This plate stands across an injection unit and guides the crosshead that drives the worm. Datum: the worm's axis.

- Below, it stands between two mild steel cheeks with inner faces at ±332 mm, from 555 to 415 mm under the axis.
- Two 80 mm guide bars slide through it at ±290 mm, level with the axis, in bushes of 90 mm outer diameter.
- Four motors with 240 mm flanges travel through its plane at ±280 across, ±218 up.
- A 120 mm lock nut enters it on the axis.
- Sheet covers lie against it at ±497 mm, with M8 screws 267 mm below and 235 mm above the axis.

The bars bring about 17 kN of weight, shared by six bushes, and 3,000 N·m of motor torque. Injection force bypasses it. Sixty a year.

Four motors have to pass, so the plate becomes a stem with a cross band and two outer posts, and open notches between them. It is flame-cut from 30 mm S235, which welds to the cheeks; the bores are finished after welding so that the bushes line up.

Each notch is 256 mm wide, 8 mm clear of the motor flange on each side. That leaves a band 180 mm high for the guide bushes. If this plate takes all the torque, a bush carries 3,000 / 0.58 = 5.2 kN plus 2.8 kN of weight. Over 138 mm to the stem that is 1.1 kN·m, or 7 MPa in the band.

The centre bore is 130 mm and clears the nut by 5 mm. The posts run up and down to the cover screws, which are tapped into their edges.

The model, in build123d:

```python
"""Middle upright. The origin is on the floor, 1,745 mm under the worm's axis, in the plate's middle plane; x runs along the axis, z up."""

import math
from build123d import *

PITCH = {3: 0.5, 4: 0.7, 5: 0.8, 6: 1, 8: 1.25, 10: 1.5, 12: 1.75, 16: 2, 20: 2.5, 24: 3}
CLEARANCE = {3: 3.4, 4: 4.5, 4.2: 4.8, 5: 5.5, 6: 6.6, 8: 9, 10: 11, 12: 13.5, 16: 17.5, 20: 22, 24: 26}
CAP_HEAD = {3: (5.5, 2.5), 4: (7, 3), 5: (8.5, 4), 6: (10, 5), 8: (13, 6), 10: (16, 8), 12: (18, 10), 16: (24, 14), 20: (30, 17), 24: (36, 19)}
CLINCH = {5: (6.4, 8.7, 2), 6: (8.7, 11, 4)}  # self-clinching nuts: shank, body, height
SHEET = 3
AXIS_Z = 1745
UPRIGHT_FOOT = 332
CHEEK_Z = (1190, 1330)
WEB_T = 30
WEB_NOTCH = 128
COVER_X, COVER_HALF, COVER_Z, COVER_BEVEL, COVER_SCREW_X = (2900, 3540), 500, (1338, 2120), 90, 240
TAIL_X = (3540, 4540)
TUBE_Y = 280
TUBE_Z = 218
RAM_BORE = 130
GUIDE_BAR_Y = 290
GUIDE_BUSH = (80.08, 90, 50)
X = Vector(1, 0, 0)
Y = Vector(0, 1, 0)
CUT = Mode.SUBTRACT
UP = (Align.CENTER, Align.CENTER, Align.MIN)
FLOOR = Location()


def both(half, middle=0):
    return middle - half, middle + half


def mid(span):
    return (span[0] + span[1]) / 2


def size(span):
    return span[1] - span[0]


def grown(span, by):
    return span[0] - by, span[1] + by


def facing(at, way, x=None):
    """A place whose z points along way."""
    return Location(Plane(at, x_dir=x or (Y if abs(Vector(way).X) > 0.9 else X), z_dir=way))


def rods(points, way, diameter, length, mode=Mode.ADD):
    with Locations(*[facing(p, way) for p in points]):
        Cylinder(diameter / 2, length, align=UP, mode=mode)


def outline(points):
    """A sketch through corners (u, v) or (u, v, radius)."""
    with BuildSketch() as sketch:
        Polygon(*[p[:2] for p in points], align=None)
        for radius in sorted({p[2] for p in points if len(p) > 2 and p[2]}):
            fillet([v for v in sketch.vertices() if any(p[2:] == (radius,) and math.dist(p[:2], (v.X, v.Y)) < 1e-6 for p in points)], radius)
    return sketch.sketch


def prism(axis, points, span, mode=Mode.ADD, taper=0):
    """An outline in the other two axes, extruded over a span of this one."""
    plane = {"X": Plane.YZ.offset(min(span)), "Y": Plane.XZ.offset(-max(span)), "Z": Plane.XY.offset(min(span))}[axis]
    extrude(plane * outline(points), amount=abs(size(span)), dir=plane.z_dir, taper=taper, mode=mode)


class Screws:
    """A set of like screws. Their heads bear at the points, toward way; grip is the length that they pass through freely."""

    def __init__(self, d, length, grip, way, points, frames=(FLOOR,), kind="ISO4762"):
        self.d, self.length, self.grip, self.kind = d, length, grip, kind
        self.places = [frame * facing(p, way) for frame in frames for p in points]
        self.name = f"{kind} {d}x{length}" if kind == "TAPPING" else f"{kind} M{d}x{length}"

    def cut(self, frame, diameter, start, end):
        with Locations(*[frame.inverse() * place * Pos(0, 0, -end) for place in self.places]):
            Cylinder(diameter / 2, end - start, align=UP, mode=CUT)

    def clear(self, frame, sink=0):
        self.cut(frame, CLEARANCE[self.d], 0, self.grip)
        if sink:
            self.cut(frame, CAP_HEAD[self.d][0] + 1 + (self.d > 6), -sink, 0)

    def tap(self, frame, depth=None):
        self.cut(frame, self.d, self.grip, self.grip + depth if depth else self.length + math.ceil(3.5 * PITCH[self.d] + 0.3 * self.d))

    def clinch(self, frame):
        self.cut(frame, CLINCH[self.d][0], self.grip, self.grip + SHEET)

    def nuts(self):
        """Where their clinch nuts stand, on the far face of the sheet."""
        return [place * Pos(0, 0, -self.grip - SHEET) * Rot(180, 0, 0) for place in self.places]

    def threads(self, frame, depth, count=None):
        ends = [[list((frame.inverse() * place * Pos(0, 0, -z)).position) for z in (self.grip, self.grip + depth)] for place in self.places[:count]]
        return [thread(False, self.d, a, b) for a, b in ends]


def thread(male, d, start, end, pitch=None):
    return {"male": male, "d": d, "pitch": pitch or PITCH[d], "from": [round(v, 3) for v in start], "to": [round(v, 3) for v in end]}


FRONT_UPRIGHT, MIDDLE_UPRIGHT = (Pos(x, 0, 0) for x in both(COVER_SCREW_X, mid(COVER_X)))
COVERS, TAILS = ([Pos(mid(xs), 0, 0) * Rot(0, 0, turn) for turn in (0, 180)] for xs in (COVER_X, TAIL_X))
COVER_SCREWS = Screws(8, 20, SHEET, -Y, [(x, -COVER_HALF, z) for x in both(COVER_SCREW_X) for z in grown(COVER_Z, -140)], COVERS, "ISO7380")


def flipped(points, across, up=1):
    return [(across * u, up * v, *radius) for u, v, *radius in points][::across * up]


def make_web_blank(half, zs, stock=0):
    """An upright between the cheeks, for a cover of this half width and height. The four motors travel through its notches."""
    y, (stem, post), band = half - SHEET, both(WEB_NOTCH, TUBE_Y), TUBE_Z - WEB_NOTCH
    low, top, floor = zs[0] + COVER_BEVEL + 20, zs[1] - COVER_BEVEL - 10, AXIS_Z - TUBE_Z - WEB_NOTCH
    right = [(UPRIGHT_FOOT, CHEEK_Z[0]), (UPRIGHT_FOOT, CHEEK_Z[1]), (stem, floor, 40), (stem, AXIS_Z - band, 60), (post, AXIS_Z - band, 60), (post, low), (y, low),
             (y, top), (post, top), (post, AXIS_Z + band, 60), (stem, AXIS_Z + band, 60), (stem, top, 20)]
    with BuildPart() as blank:
        prism("X", right + flipped(right, -1), both(WEB_T / 2))
        rods([(-WEB_T / 2, 0, AXIS_Z)], X, RAM_BORE, WEB_T, CUT)
        rods([(-WEB_T / 2, u, AXIS_Z) for u in both(GUIDE_BAR_Y)], X, GUIDE_BUSH[1] - stock, WEB_T, CUT)
    return blank.part


with BuildPart() as plate:
    add(make_web_blank(COVER_HALF, COVER_Z))
    COVER_SCREWS.tap(MIDDLE_UPRIGHT)

result = plate.part
```
